Two joints of a robot arm are driven by toothed belts, each from a 40 mm servo motor sunk in an opening of the link. This part holds the motor on the link's face and lets its shaft shift 1.5 mm either way to tension the belt. Around the shaft's middle position, the link has four M4 threads on a 48 mm square. The motor's flange, 5 mm thick, has a 30 mm pilot 2.5 mm high and four clearance holes for M3 on a 46 mm circle; its screws go in from the motor's side. The belt's pulley, 23 mm across its pitch circle, begins at least 5.75 mm above the link's face. The belt carries at most 0.7 N m. We fit 60 a year.

The height under the pulley decides the thickness. A 4 mm plate leaves at least 1.75 mm of air, swallows the 2.5 mm pilot, and gives the M3x8 motor screws 3 mm of thread after the 5 mm flange. The threads are in the plate itself, so there are no loose nuts to hold.

It is laser cut from 6061-T6, 64 mm square, and then tapped. The four link screws pass through slots 4.5 mm wide with 3 mm between end centres, which gives the 1.5 mm of shift each way. All four slots run the same way, so the plate slides along the belt without turning. The pilot's bore is 30.2 mm.

At 0.7 N m the belt's working pull is 0.7 / 0.0115 = 61 N. Four tightened M4 screws hold far more than that by friction, so no tensioning screw is needed to keep the setting.

The model, in CadQuery:

```python
"""Motor plate."""

import cadquery as cq

CLEAR = {2.5: 2.9, 3: 3.4, 4: 4.5, 5: 5.5, 6: 6.6, 8: 9, 10: 11, 12: 13.5, 16: 17.5}

SERVOS = {
    "Elbow": {"pilot": 30, "pcd": 46, "screw": 3},
}
MOTOR_PLATE, MOTOR_PLATE_T, MOTOR_PLATE_SCREWS, BELT_TRAVEL = 64, 4, 48, 3


def make_motor_plate():
    servo = SERVOS["Elbow"]
    return (
        cq.Workplane("XY")
        .box(MOTOR_PLATE, MOTOR_PLATE, MOTOR_PLATE_T, centered=(True, True, False))
        .edges("|Z")
        .fillet(6)
        .faces(">Z")
        .workplane(origin=(0, 0, MOTOR_PLATE_T))
        .tag("top")
        .rarray(MOTOR_PLATE_SCREWS, MOTOR_PLATE_SCREWS, 2, 2)
        .slot2D(BELT_TRAVEL + CLEAR[4], CLEAR[4])
        .cutThruAll()
        .workplaneFromTagged("top")
        .hole(servo["pilot"] + 0.2)
        .workplaneFromTagged("top")
        .polarArray(servo["pcd"] / 2, 45, 360, 4)
        .hole(servo["screw"])
    )


result = make_motor_plate()
```
